Design the turning frame of a robot arm; 3,000 a year. Origin: swing axis at the floor; x right, y forward, z up, mm.
- Reducer below: face z 300, 304 register, sixteen M12 on a 344 circle, angles free. An oil-sealed 100 tube rises to z 370 through a 272.5 gear that reaches z 334.
- Swing motor, shaft down: flange z 375, 130 pilot, 155 from the axis at 200°.
- Shoulder axis along x at y 320, z 780: reducer on x 35, 370 register, 24 M12 on 412; its motor, 130 pilot, on x −72. Stop buffers at radius 270, for −65° to 85°.
- Balancer cradle: seat z 372, six M16 at x 135/200/265, y −268/−165; pulls 40 kN from (200, −349, 650).
- Swing stop: 40 pin hanging at y 300, 33 kN at z 206.
- Dry bay for a 190 × 110 board.

Peaks: swing 9.9 kN m, shoulder 14.7.

One piece has to join a flat reducer, an upright shoulder and a balancer behind. That means a cored sand casting, in ductile iron for stiffness and toughness, cast on its side.

The shoulder is a cheek 520 mm across and 85 mm thick, with both drive seats machined on one axis. Swinging twists its root, so I close a box with 15 mm walls on its right and put the board bay on its left.

Twelve of the reducer's screws stand on the open disc. The other four must lie under the cheek, where it tries to lift, so I sink their seat into the bay's floor and they go in through the bay. Tightened to 105 N m they clamp with about 50 kN each. At a friction of 0.15, sixteen screws hold 16 × 50 × 0.15 × 0.172 = 21 kN m against 9.9.

The stop pin sits in a slot open to the front, so that a bent one comes out. The nose round it is 140 mm wide, which leaves walls of 50 mm.

The model, in build123d:

```python
"""Frame."""

import math
from functools import cache
from typing import NamedTuple
from build123d import *

SHOULDER = (320, 780)  # axis 2: ahead of axis 1, over the floor
RANGE = {1: (-170, 170), 2: (-65, 85), 3: (-180, 70), 4: (-300, 300), 5: (-130, 130), 6: (-360, 360)}
OVERRUN = 2  # degrees from the end of a range to its damper
STOCK = 4
DRAFT = 1.5
PITCH = {3: 0.5, 4: 0.7, 5: 0.8, 6: 1, 8: 1.25, 10: 1.5, 12: 1.75, 16: 2, 20: 2.5, 24: 3}
CLEAR = {3: 3.4, 4: 4.5, 5: 5.5, 6: 6.6, 8: 9, 10: 11, 12: 13.5, 16: 17.5}
TOOLING = 7  # holes by which a casting is screwed to the mill's plate
DOWEL = (10, 24)  # clocks each link on the one that drives it
ZERO = 8  # reamed holes in both links of an axis, which a gauge pin lines up at its zero
GEARBOX_TOP = 300
FRAME_BOLT_R = 172
DISC_BOLT_ANGLES = [136, 150, 164] + [240 + 13 * k for k in (0, 2, 3, 4, 5, 6, 8, 10, 12)]  # the frame's screws, class 12.9: closest together at the cradle
ROOT_BOLT_ANGLES = [84 + 8.5 * k for k in range(4)]  # four more hold the cheek down, from the floor of the board bay; an angle head drives them before the boards go in
GEAR_1 = (2.5, 17, 107)  # module, pinion, centre gear
MOTOR_1_ANGLE, MOTOR_1_SEAT = 200, 375
GUARD_WAY = 107
GUARD_SEAL = (100, 120, 8)
ZERO_1_R, ZERO_1_ANGLE = 270, 144  # over a rib of the base
STOP_1_R = 300
STOP_1_SLOT = (40.2, 60)
STOP_1_SCREW = 42
STOP_1_NOSE = 70  # half width of the frame round that slot: its walls stand while the pin bends
STOP_D = 40
DAMPER = 25
DISC_R, DISC_TOP = 245, 370
CHEEK_R, CHEEK_LEFT, CHEEK_RIGHT, ROOT_LEFT, ROOT_REAR = 260, -20, 65, -88, 61
MOTOR_2_SEAT, REDUCER_2_SEAT, STOP_2_R = -72, 35, 270
BAY = [(96, 392, 14), (285, 392, 14), (405, 535, 14), (96, 535, 14)]  # board bay
BAY_FLOOR, BAY_WINDOW = 40, (-62, 14, 432, 512, 20)
ROOT_BOX, ROOT_RIGHT, ROOT_WALL = [(150, 344, 26), (276, 344, 26), (430, 528, 26), (150, 528, 26)], 138, 15  # closed box behind the bay, against the twist of axis 1
CRADLE_SEAT = 372
CRADLE_BOLTS = [(x, y) for x in (135, 200, 265) for y in (-268, -165)]
CRADLE_DOWEL, CRADLE_DOWELS = (16, 40), [(x, -216) for x in (135, 265)]  # they take the balancer's pull


class Motor(NamedTuple):
    """A bought servo motor with brake and resolver: flange on z = 0, shaft toward +z."""
    square: float
    length: float
    cap: float
    pilot: float
    bolts: float
    screw: int
    shaft: float
    reach: float
    kw: float  # without end, at full speed
    rpm: int
    rated: float  # N m without end, from standstill to half speed
    peak: float
    amps: float  # at the rated torque; so wound, the back EMF stays under 350 V at full speed
    kg: float
    sockets: str  # sealed round ones, on the side or in the end cover


LARGE = Motor(190, 322, 24, 130, 74, 12, 38, 36, 5.5, 4000, 26, 63, 18, 27, "side")


def polar(r, angle, centre=(0, 0)):
    return (centre[0] + r * math.cos(math.radians(angle)), centre[1] + r * math.sin(math.radians(angle)))


def ring(r, count, centre=(0, 0), start=None):
    """Evenly spaced points on a circle, the first one half a step round unless a start is given."""
    return [polar(r, (180 / count if start is None else start) + 360 * k / count, centre) for k in range(count)]


def corners(a, b, centre=(0, 0)):
    return [(centre[0] + s * a, centre[1] + t * b) for s, t in ((1, 1), (-1, 1), (-1, -1), (1, -1))]


def spot(axis, level, point):
    """A point of the plane across an axis: (y, z) across X, (x, z) across Y, (x, y) across Z."""
    u, v = point
    return {"X": (level, u, v), "Y": (u, level, v), "Z": (u, v, level)}[axis[-1]]


def way(side):
    return spot(side, -1 if side[0] == "-" else 1, (0, 0))


def seat(side, level, point=(0, 0)):
    """The place on a face that looks toward side, with z out of the face."""
    return Plane(spot(side, level, point), x_dir=spot(side, 0, (1, 0)), z_dir=way(side)).location


def outline(points):
    """A polygon; a third number rounds that corner."""
    clockwise = sum(p[0] * q[1] - p[1] * q[0] for p, q in zip(points, [*points[1:], points[0]])) < 0
    with BuildSketch() as sketch:
        Polygon(*[p[:2] for p in points[::-1 if clockwise else 1]], align=None)
        for p in points:
            if len(p) > 2:
                fillet(sketch.vertices().sort_by_distance((p[0], p[1], 0))[0], p[2])
    return sketch.sketch


def oblong(u0, u1, v0, v1, r=0):
    return outline([(u, v, r) if r else (u, v) for u, v in ((u0, v0), (u1, v0), (u1, v1), (u0, v1))])


def stadium(a, b, width):
    with BuildSketch() as sketch:
        SlotCenterPoint(((a[0] + b[0]) / 2, (a[1] + b[1]) / 2), b, width)
    return sketch.sketch


def disc(r, centre=(0, 0)):
    with BuildSketch() as sketch:
        with Locations(centre):
            Circle(r)
    return sketch.sketch


def inset(shape, amount):
    with BuildSketch() as sketch:
        add(shape)
        offset(amount=-amount)
    return sketch.sketch


def across(axis, level):
    return {"X": Plane.YZ.offset(level), "Y": Plane.XZ.offset(-level), "Z": Plane.XY.offset(level)}[axis]


def slab(shape, axis, start, end, draft=0, edge=0):
    """A sketch extruded along an axis, with draft, and the edge of its far end rounded."""
    with BuildPart() as part:
        extrude(shape, abs(end - start), taper=draft)
        if edge:
            fillet(part.faces().sort_by(Axis.Z)[-1].edges(), edge)
        if (end > start) == (axis == "Y"):
            mirror(about=Plane.XY, mode=Mode.REPLACE)
    return across(axis, start) * part.part


def spun(profile, axis="Z", centre=(0, 0)):
    """A profile of (radius, level) revolved about an axis."""
    with BuildPart() as part:
        revolve(Plane.XZ * outline(profile), Axis.Z)
    return part.part if (axis, centre) == ("Z", (0, 0)) else seat("+" + axis, 0, centre) * part.part


def blend(part, shape, radius):
    """Adds a shape to a casting, with a fillet where the two meet."""
    add(shape)
    fillet(part.edges(Select.NEW), radius)


class Cut(NamedTuple):
    """A machined feature, at each of some points on a face.

    plane: the rectangle between two points is milled down to level. face: so is a ring from core to d, and groove: one between walls.
    bore: a round pocket, depth deep, from a hole of diameter core. slot: d wide, from its round end at the first point out to the second. drill, ream, tap: holes."""
    kind: str
    name: str
    side: str
    level: float
    at: list
    d: float = 0
    depth: float = 0
    core: float = 0
    over: float = 0  # metal that stands above level
    lead: float = 0  # lead-in chamfer
    pitch: float = 0
    frame: Location = Location()
    point: float = 0  # height of the drill's point
    ground: bool = False  # ground in line with its opposite


def tooling(side, level, points, depth, head=20):
    """Holes by which a casting is screwed to the table, with the heads sunk under a face that is milled."""
    raw = level + STOCK * sum(way(side))
    return [Cut("drill", "tooling holes", side, raw, points, head, STOCK + 7, point=0.3 * head), Cut("drill", "tooling holes", side, raw, points, TOOLING, depth)]


def dowel_holes(side, level, points, dowel=DOWEL, milled=False):
    """Each of two pieces takes half of a dowel."""
    return Cut("ream", "dowels", side, level, points, dowel[0], dowel[1] / 2 + 0.5, point=0 if milled else 0.3 * dowel[0])


def zero_hole(side, level, point, depth, milled=False, **more):
    return Cut("ream", "zero gauge", side, level, [point], ZERO, depth, point=0 if milled else 0.3 * ZERO, **more)


def drilled(cut):
    """Diameter and depth to which a hole is drilled."""
    if cut.kind == "tap":
        pitch = cut.pitch or PITCH[cut.d]
        return round((cut.d - pitch) * 20) / 20, cut.depth + 2 * pitch
    return (cut.d - 0.3, cut.depth + (not cut.point)) if cut.kind == "ream" else (cut.d, cut.depth)


def cutter(cut):
    """What one feature takes away, about z, with its mouth on z = 0."""
    r, top = cut.d / 2, cut.over + 1
    if cut.kind in ("face", "groove"):
        return spun([(cut.core / 2, 0), (r, 0), (r, top), (cut.core / 2, top)])
    wall = [(0, -cut.depth - cut.point), (r, -cut.depth)]
    if cut.kind in ("tap", "ream") and not cut.point:
        d, depth = drilled(cut)
        wall = [(0, -depth), (d / 2, -depth), (d / 2, -cut.depth), (r, -cut.depth)]
    mouth = [(r, -cut.lead), (r + cut.lead, 0), (r + cut.lead, top)] if cut.lead else [(r, top)]
    return spun([*wall, *mouth, (0, top)])


def hollow(outside, room):
    with BuildPart() as part:
        add(outside)
        add(room, mode=Mode.SUBTRACT)
    return part.part


def motor_bolts(motor, centre=(0, 0)):
    return corners(motor.bolts, motor.bolts, centre)


MIDDLE = [(0, 0)]
OUTPUT_DOWELS = {1: polar(FRAME_BOLT_R, 60), 2: (135, 0), 3: (100, 0), 6: (49, 0)}  # on each reducer's output
MOTOR_1 = polar(GEAR_1[0] * sum(GEAR_1[1:]) / 2, MOTOR_1_ANGLE)
DISC_BOLTS, ROOT_BOLTS = [[polar(FRAME_BOLT_R, a) for a in angles] for angles in (DISC_BOLT_ANGLES, ROOT_BOLT_ANGLES)]
FRAME_BOLT_SEAT, FRAME_SIDE = 354, 314
ROOT_BOLT_SEAT, ROOT_SEAT_CUTTER = 358, 100  # a side cutter reaches this seat over the bay's sill
GEAR_ROOM_1, ZERO_1_LUG, ZERO_2 = 341, 340, (240, 76)  # the room's ceiling; the lug's top; radius and angle
BAY_BOLTS = [(86, 420), (86, 520), (130, 545), (250, 545), (370, 545), (378, 487), (325, 424)]
BOARD_AT, BOARD_SIZE = (195, 460), (190, 110)  # measurement board
BOARD_BOLTS = corners(BOARD_SIZE[0] / 2 - 6, BOARD_SIZE[1] / 2 - 6) + [(0, s * (BOARD_SIZE[1] / 2 - 6)) for s in (1, -1)]
BATTERY_AT = (329, 513)
FRAME_PLUGS = [polar(168, a, SHOULDER) for a in (60, 300)]
DISC_PLUG = [(105, -50)]  # the oil of axis 1 is filled in here until it wets the centre gear's face
SHOULDER_CLAMP, RISER_ANGLE = (300, 275, 590), (-10, -33)
CHEEK_CLAMP = (82, 585)  # keeps the hoses off the balancer where they come down from axis 1
STOP_1_WAY = [(0, STOP_1_R + (STOP_1_SLOT[0] - STOP_D) / 2), (0, STOP_1_R + 52)]
DAMPERS_2 = [Pos(0, *SHOULDER) * Rot(-RANGE[2][k] - s * OVERRUN, 0, 0) * Pos(101, s * (STOP_D / 2 + DAMPER), STOP_2_R) * Rot(90 * s, 0, 0) for k, s in ((0, -1), (1, 1))]
FRAME_CUTS = [
    Cut("drill", "drain holes", "+Z", DISC_TOP, [polar(203, a) for a in (24, 38, 140, 154, 256, 280)], TOOLING, 27),
    *tooling("-Z", GEARBOX_TOP, DISC_BOLTS, 84, 16),
    Cut("drill", "tooling holes", "+X", CHEEK_RIGHT, [polar(240, a, SHOULDER) for a in (20, 33, 46, 59, 90, 105, 120, 196, 210, 224, 318, 332)], TOOLING, 87),
    Cut("plane", "top datum pad", "+Z", SHOULDER[1] + CHEEK_R - 2, [(-30, 270), (75, 370)], over=2),
    Cut("plane", "side datum pads", "+X", FRAME_SIDE, [(-300, 320), (70, 480)], over=STOCK),
    Cut("face", "underside", "-Z", GEARBOX_TOP, MIDDLE, 396, core=290, over=STOCK),
    Cut("bore", "gearbox register", "-Z", GEARBOX_TOP, MIDDLE, 304, 6, core=294, lead=1),
    Cut("slot", "slot for the stop pin", "-Z", GEARBOX_TOP, STOP_1_WAY, *STOP_1_SLOT, core=STOP_D - 2 * STOCK),
    Cut("tap", "screw of the stop pin", "+Y", STOP_1_R - STOP_D / 2, [(0, GEARBOX_TOP + STOP_1_SCREW)], 10, 21),
    Cut("plane", "motor 1 seat", "+Z", MOTOR_1_SEAT, corners(100.5, 99, (MOTOR_1[0] - 1.5, MOTOR_1[1]))[::2], over=STOCK),
    Cut("plane", "cradle seat", "+Z", CRADLE_SEAT, [(30, -320), (360, -110)], over=STOCK),
    Cut("bore", "motor 1 pilot", "+Z", MOTOR_1_SEAT, [MOTOR_1], LARGE.pilot, 9, core=60, lead=1),
    Cut("bore", "seal seat", "-Z", GEAR_ROOM_1, MIDDLE, *GUARD_SEAL[1:], core=GUARD_WAY),
    dowel_holes("-Z", GEARBOX_TOP, [OUTPUT_DOWELS[1]]),
    dowel_holes("+Z", CRADLE_SEAT, CRADLE_DOWELS, CRADLE_DOWEL),
    zero_hole("+Z", ZERO_1_LUG, polar(ZERO_1_R, ZERO_1_ANGLE), ZERO_1_LUG - GEARBOX_TOP),
    zero_hole("+X", CHEEK_RIGHT, polar(*ZERO_2, SHOULDER), CHEEK_RIGHT - CHEEK_LEFT + 1),
    Cut("tap", "holes for extra stops", "+X", CHEEK_RIGHT, [polar(240, a, SHOULDER) for a in (136, 152)], 8, 16),
    Cut("tap", "motor 1 screws", "+Z", MOTOR_1_SEAT, motor_bolts(LARGE, MOTOR_1), 12, 23),
    Cut("bore", "gearbox screw seats", "+Z", DISC_TOP, DISC_BOLTS, 26, DISC_TOP - FRAME_BOLT_SEAT, over=5),
    Cut("drill", "gearbox screws", "+Z", FRAME_BOLT_SEAT, DISC_BOLTS, CLEAR[12], 55),
    Cut("slot", "screw seat in the bay", "-X", ROOT_LEFT + 18, [(y, ROOT_BOLT_SEAT + ROOT_SEAT_CUTTER / 2) for y in (149, 185)], ROOT_SEAT_CUTTER, 101),
    Cut("drill", "gearbox screws", "-Z", GEARBOX_TOP, ROOT_BOLTS, CLEAR[12], ROOT_BOLT_SEAT - GEARBOX_TOP + 1),
    Cut("tap", "cradle screws", "+Z", CRADLE_SEAT, CRADLE_BOLTS, 16, 33),
    Cut("tap", "cable bracket", "+Z", DISC_TOP, [(RISER_ANGLE[0] + s * 13, RISER_ANGLE[1] - 49) for s in (1, -1)], 8, 15),
    Cut("tap", "filler", "+Z", DISC_TOP, DISC_PLUG, 20, 32, pitch=1.5),
    Cut("face", "reducer seat", "+X", REDUCER_2_SEAT, [SHOULDER], 442, core=356, over=STOCK),
    Cut("bore", "room for the reducer", "+X", CHEEK_RIGHT, [SHOULDER], 452, CHEEK_RIGHT - REDUCER_2_SEAT, core=444),
    Cut("bore", "reducer register", "+X", REDUCER_2_SEAT, [SHOULDER], 370, 10, core=360, lead=1),
    Cut("tap", "reducer screws", "+X", REDUCER_2_SEAT, ring(206, 24, SHOULDER), 12, 27),
    Cut("tap", "shoulder bracket", "+X", ROOT_RIGHT, [(SHOULDER_CLAMP[1] + s * 22, 430) for s in (1, -1)], 8, 18),
    Cut("tap", "hose clamp", "+X", CHEEK_RIGHT, [CHEEK_CLAMP], 8, 18),
    Cut("face", "motor 2 seat", "-X", MOTOR_2_SEAT, [SHOULDER], 290, core=110, over=STOCK),
    Cut("bore", "motor 2 pilot", "-X", MOTOR_2_SEAT, [SHOULDER], LARGE.pilot, 36, core=118, lead=1),
    Cut("tap", "motor 2 screws", "-X", MOTOR_2_SEAT, motor_bolts(LARGE, SHOULDER), 12, 23),
    Cut("tap", "bay cover", "-X", ROOT_LEFT, BAY_BOLTS, 6, 14),
    Cut("tap", "board standoffs", "-X", BAY_FLOOR, [(BOARD_AT[0] + u, BOARD_AT[1] + v) for u, v in BOARD_BOLTS], 4, 11),
    Cut("tap", "battery", "-X", BAY_FLOOR, [(BATTERY_AT[0] + s * 31, BATTERY_AT[1]) for s in (1, -1)], 4, 11),
    Cut("bore", "oil plug seats", "-X", CHEEK_LEFT, FRAME_PLUGS, 27, 1, over=12),
    Cut("tap", "oil plugs", "-X", CHEEK_LEFT + 1, FRAME_PLUGS, 20, 28, pitch=1.5),
    *[Cut("tap", "damper", "+Z", 0, MIDDLE, 8, 24, frame=place) for place in DAMPERS_2],
]


@cache
def frame_outside():
    with BuildSketch() as cheek:
        add(disc(CHEEK_R, SHOULDER))
        add(outline([(ROOT_REAR, 335), (285, 335), polar(CHEEK_R - 2, -38, SHOULDER), (ROOT_REAR, SHOULDER[1])]))
        fillet(cheek.vertices().filter_by(lambda v: 500 < v.Y < 775), 300)
    with BuildPart() as part:
        add(slab(cheek.sketch, "X", 0, CHEEK_RIGHT, DRAFT, 7))
        add(slab(cheek.sketch, "X", 0, CHEEK_LEFT, DRAFT, 12))
        blend(part, slab(disc(148, SHOULDER), "X", CHEEK_LEFT + 2, MOTOR_2_SEAT - STOCK, 8, 5), 8)
        add(slab(outline([(ROOT_REAR + 3, 338, 14), (283, 338, 14), (478, 566, 22), (ROOT_REAR + 3, 566, 22)]), "X", 0, ROOT_LEFT, 2, 7))
        add(slab(outline(ROOT_BOX), "X", CHEEK_RIGHT - 8, ROOT_RIGHT, DRAFT, 8))
        add(spun([(0, GEARBOX_TOP - STOCK), (192, GEARBOX_TOP - STOCK), (192, GEARBOX_TOP), (DISC_R - 11, GEARBOX_TOP), (DISC_R, 314, 8), (DISC_R, 348, 12), (DISC_R - 30, DISC_TOP, 12), (0, DISC_TOP)]))
        add(slab(oblong(-DISC_R - 1, MOTOR_1[0] + 97, MOTOR_1[1] - 97, MOTOR_1[1] + 97, 24), "Z", MOTOR_1_SEAT + STOCK, 306, 0, 10))
        add(slab(outline([(50, -300, 50), (318, -300, 60), (318, -120, 80), (225, 0, 44), (50, -120, 44)]), "Z", DISC_TOP - 1, 322, 0, 36))
        add(slab(oblong(70, 308, -292, -126, 45), "Z", DISC_TOP - 4, CRADLE_SEAT + STOCK))
        add(slab(oblong(-STOP_1_NOSE, STOP_1_NOSE, 190, STOP_1_R + 38, 18), "Z", GEARBOX_TOP, GEARBOX_TOP + STOP_1_SLOT[1] + 14, 0, 10))  # nose for the stop pin
        add(Rot(0, 0, ZERO_1_ANGLE) * slab(oblong(215, ZERO_1_R + 16, -16, 16, 14), "Z", GEARBOX_TOP + 2, ZERO_1_LUG))  # lug for the zero gauge
        add(slab(outline([(205, 340), (238, 340), (FRAME_SIDE + 3, 452), (FRAME_SIDE + 3, 470), (299, 470, 6)]), "Y", -45, 55))  # wing that fends off the hoses
        with Locations(*DAMPERS_2):
            add(slab(oblong(-32, 32, -52, 0, 8), "X", -117, 23, 0, 5))
    return part.part


@cache
def frame_room():
    """Gear rooms of axes 1 and 2, and the board bay."""
    with BuildPart() as part:
        add(spun([(0, 280), (148, 280), (148, GEAR_ROOM_1, 8), (GUARD_WAY / 2, GEAR_ROOM_1), (GUARD_WAY / 2, 390), (0, 390)]))
        add(slab(disc(32, MOTOR_1), "Z", 308, 390))
        add(spun([(0, -90), (61, -90), (61, -38), (118, -38, 10), (128, 5, 10), (181, 5, 6), (181, REDUCER_2_SEAT + STOCK), (222, REDUCER_2_SEAT + STOCK), (222, 80), (0, 80)], "X", SHOULDER))
        add(slab(outline(BAY), "X", ROOT_LEFT - 12, BAY_FLOOR, 0, 5))
        add(slab(oblong(100, 262, ROOT_BOLT_SEAT + STOCK, 420, 22), "X", ROOT_LEFT + 16, BAY_FLOOR - 6, 0, 5))
        add(slab(inset(oblong(*BAY_WINDOW), -6), "Y", 79, 110))
        add(slab(inset(outline(ROOT_BOX), ROOT_WALL), "X", CHEEK_RIGHT, ROOT_RIGHT - ROOT_WALL, 0, 5) & slab(disc(600), "Z", DISC_TOP + 2, 600))
        add(slab(oblong(176, 226, DISC_TOP + 2, 442, 20), "X", CHEEK_RIGHT + 20, ROOT_RIGHT + 12))  # holds the box's core, and drains it
        add(slab(outline([(79, 520), (213, 520), (79, 690, 10)]), "X", -4, BAY_FLOOR - 6))
        for start, sweep in ((-12, 88), (104, 80), (216, 80)):  # lightens the foot from below
            revolve(Rot(0, 0, start) * (Plane.XZ * oblong(192, 229, 270, 345, 6)), Axis.Z, sweep)
        add(slab(oblong(*BAY_WINDOW), "Y", ROOT_REAR - 12, 105))
        add(slab(stadium(*STOP_1_WAY, STOP_D - 2 * STOCK), "Z", GEARBOX_TOP - 20, GEARBOX_TOP + STOP_1_SLOT[1] - 2))
    return part.part


blank = hollow(frame_outside(), frame_room())
cuts = FRAME_CUTS

tools = []
for cut in cuts:
    if cut.kind == "plane":
        (u0, v0), (u1, v1) = cut.at
        tools.append(slab(oblong(u0, u1, v0, v1), cut.side[1], cut.level, cut.level + sum(way(cut.side)) * (cut.over + 1)))
    elif cut.kind == "slot":
        tools.append(slab(stadium(*cut.at, cut.d), cut.side[1], cut.level + sum(way(cut.side)), cut.level - sum(way(cut.side)) * cut.depth))
    else:
        tool = cutter(cut)
        tools += [cut.frame * seat(cut.side, cut.level, p) * tool for p in cut.at]
with BuildPart() as part:
    add(blank, clean=False)
    if tools:
        add(tools, mode=Mode.SUBTRACT)

result = part.part
```
